- Purpose: keeps fingers off three live 690 V terminals. It comes off by hand for wiring, while the clamp screws stay reachable with a 6 mm key when it is on.
- Datum: middle of the three-pole base on the mounting plate; z outward.
- Clamp screws at x −36, 0, 36, y 51.
- Housing rim at z 68.5, reaching to y 64; next covers begin at x ±56.
- Inside the rim: outer chamber walls at x ±52.8, and ribs at y 38.4–39.5, level with the rim.
- A fixed front plate overlaps from y 35 to 44, underside z 71.1. Behind its edge a catch bar lies at y 29–31, lower edge z 71.1, with free height to z 73 behind it, as far as a wall at y 26.
- The cover is set down 18 mm outward and slid in.
- Arc gas and warm air pass nearby.
- 40,000 a year.

A flat moulding 111.7 × 29 × 2.5 fills the opening and passes under the front plate with 0.1 mm to spare. Flame-retardant glass-filled polyamide suits the heat and the live parts.

Three holes of 8 mm admit the key but no finger. Three snap fingers, 6 wide and 1.2 thick, reach in under the front plate, and their barbs drop behind the catch bar. Each bends 0.75 mm over about 12.7 mm, a strain of 1.5 × 1.2 × 0.75/12.7² = 0.8%, which this plastic stands repeatedly. The barb slopes on both sides, so a pull can release it. At 6000 N/mm² each finger takes 5.7 N to bend, and the 53° slope with a friction of 0.3 makes that 2.65 times as much: 3 × 5.7 × 2.65 = 45 N in all. A flat face would give the hand no hold for such a pull, as the edges are flush and the holes admit no finger. So a ridge runs across the face at y 60, 60 long, 1.5 thick and 4 high, for the fingertips to pull on. Between it and the front plate's edge they have 15 mm of room.

Two small pegs below run inside the outer chamber walls. They keep the cover square and stop it at the ribs. The fingers lie in open notches, so the mould needs no slide.

CAD program (CadQuery, mm):

```python
"""Terminal cover."""

import cadquery as cq

DRAFT, WALL = 0.5, 2.5
BODY_W = 112
PITCH = 36
BODY_H = 128
DEPTH = 75.5
STEP = 4.5
RIM = DEPTH - STEP - WALL
TRIPLE = (-PITCH, 0, PITCH)
KEY_D, TERMINAL_Y = 8, 51
CHAMBER_W = 33.7
RIB = 2.2
DECK_H = 70
CATCH_Y, COVER_GAP = 30, 0.3
CHUTE_L = 16.5
CHUTE_Y = 21.2
BARRIER_Y = CHUTE_Y + CHUTE_L + 0.15 + RIB / 2
GRIP_Y, GRIP_L, GRIP_T, GRIP_H = 60, 60, 1.5, 4

poles = TRIPLE
width = BODY_W

inner = DECK_H / 2
base = cq.Workplane("XY", origin=(0, 0, RIM))
cover = (
    base.center(0, (inner + BODY_H / 2) / 2)
    .rect(width - COVER_GAP, BODY_H / 2 - inner)
    .extrude(WALL)
    .cut(base.pushPoints([(x, inner) for x in poles]).rect(9, 12).extrude(WALL))
)
cover = cover.faces(">Z").edges("<X or >X").chamfer(0.4)
cover = cover.cut(base.pushPoints([(x, TERMINAL_Y) for x in poles]).circle(KEY_D / 2).extrude(WALL))

top, barb = RIM + WALL, CATCH_Y - 1.05
# snap fingers
finger = (
    cq.Workplane("YZ")
    .polyline([
        (inner + 6, top),
        (barb, top),
        (barb - 0.65, top + 0.85),
        (barb - 1.2, top + 0.85),
        (barb - 2.6, top - 0.2),
        (barb - 2.6, top - 1.2),
        (inner + 6, top - 1.2),
    ])
    .close()
    .extrude(3, both=True)
)
for x in poles:
    cover = cover.union(finger.translate((x, 0, 0)))

ribs = (
    base.pushPoints([(x, BARRIER_Y + 2.5) for x in (poles[0] - CHAMBER_W / 2 + 1, poles[-1] + CHAMBER_W / 2 - 1)])
    .rect(1.7, 3.4)
    .extrude(-2.5, taper=DRAFT)
)
cover = cover.union(ribs)

# ridge for the fingertips, which pull the barbs off their catch
grip = cq.Workplane("XY", origin=(0, GRIP_Y, top)).rect(GRIP_L, GRIP_T).extrude(GRIP_H, taper=DRAFT)
cover = cover.union(grip)

result = cover
```
